- Task: carry 900 W at 2,450 MHz (wavelength 122.4 mm) from a magnetron's antenna into an oven's cavity, through an opening in the cavity's flat side wall.
- Datum: the antenna's axis, square to the wall.
- The antenna is 15 mm in diameter and reaches 30 mm out of the magnetron's seat. A 1 mm mounting plate lies between that seat and this part.
- The wall's opening is 64 mm wide and 56 high. Its centre is 73 mm straight above the axis.
- The wall runs from 85 mm below the axis to 149 above it.
- Room: 46 mm between the wall and the magnetron's seat.
- It carries the magnetron, 0.85 kg, and must not leak at its joints.
- Warm, dry air around it; 100,000 a year.

The wall can serve as one side of the guide, so I only need a box that is open toward it. An inside width of 80 mm gives a cut-off wavelength of 160, well above 122.4. The wave in the guide is then 122.4 / √(1 − (122.4/160)²) = 190 mm long.

For a strong start, the antenna should stand a quarter of that from a closed end. The lower end therefore lies 48 mm below the axis. The guide is 166 mm long inside and ends 17 mm above the opening's upper edge. With a depth of 36 the antenna's tip stays 7.6 mm off the wall, and a 26 mm hole leaves 5.5 mm round the antenna.

The box is drawn from 0.6 mm low-carbon steel, restruck, trimmed and pierced, with 12 mm corners for the draw. A 14 mm flange all round takes a close row of spot welds. The match with real food still has to be measured.

The part in OpenSCAD (millimetres):

```openscad
/*
Waveguide.

The origin is the middle of the open side, on the wall; y points up and z from the wall to the magnetron.
The antenna's axis lies at x = 0, y = -35. MAGNETRON_Z and GUIDE_Z are heights above the lower edge of the oven's front.
*/

$fn = 96;

THIN = 0.6;
DRAW_R = 2.5;
LAP = 12;
GUIDE_W = 80;
GUIDE_H = 166;
GUIDE_D = 36;
GUIDE_R = 12;
BACK_SHORT = 48;  // from the antenna to the guide's closed end, a quarter of the guide's wavelength
MAGNETRON_Z = 202;
GUIDE_Z = MAGNETRON_Z - BACK_SHORT + GUIDE_H / 2;

function arc(centre, r, from, to, steps = 24) =
    [for (i = [0:steps]) let (a = from + (to - from) * i / steps) centre + r * [cos(a), sin(a)]];

// Round holes through the piece that is being built.
module pierce(places, d, reach = 6) {
    difference() {
        children();
        for (p = places)
            translate(p)
                cylinder(h = 2 * reach, d = d, center = true);
    }
}

// Carries a section around a w x h rectangle; the section's x points outwards.
module sweep_around(w, h) {
    for (a = [0, 180])
        rotate(a) {
            translate([w / 2, h / 2, 0])
                rotate_extrude(angle = 90)
                    children();
            translate([-w / 2, h / 2, 0])
                rotate(90)
                    rotate_extrude(angle = 90)
                        children();
            translate([w / 2, h / 2, 0])
                rotate([90, 0, 0])
                    linear_extrude(height = h)
                        children();
            translate([-w / 2, h / 2, 0])
                rotate([90, 0, 90])
                    linear_extrude(height = w)
                        children();
        }
}

// The sheet from a corner's axis, over the wall, to the flange's edge.
module cup_section(deep, corner, flange, t) {
    top = [corner - DRAW_R, deep - DRAW_R];
    root = [corner + t + DRAW_R, t + DRAW_R];
    polygon(concat(
        [[0, deep]],
        arc(top, DRAW_R, 90, 0),
        arc(root, DRAW_R + t, 180, 270),
        [[corner + flange, 0], [corner + flange, t]],
        arc(root, DRAW_R, 270, 180),
        arc(top, DRAW_R + t, 0, 90),
        [[0, deep + t]]
    ));
}

// A drawn cup, by its inside, standing on its flange.
module cup(w, h, deep, corner, flange, t) {
    core_w = w - 2 * corner;
    core_h = h - 2 * corner;
    sweep_around(core_w, core_h)
        cup_section(deep, corner, flange, t);
    translate([-core_w / 2, -core_h / 2, deep])
        cube([core_w, core_h, t]);
}

module guide() {
    pierce([[0, MAGNETRON_Z - GUIDE_Z, GUIDE_D]], 26)
        cup(GUIDE_W, GUIDE_H, GUIDE_D, GUIDE_R, LAP + 2, THIN);
}

guide();
```
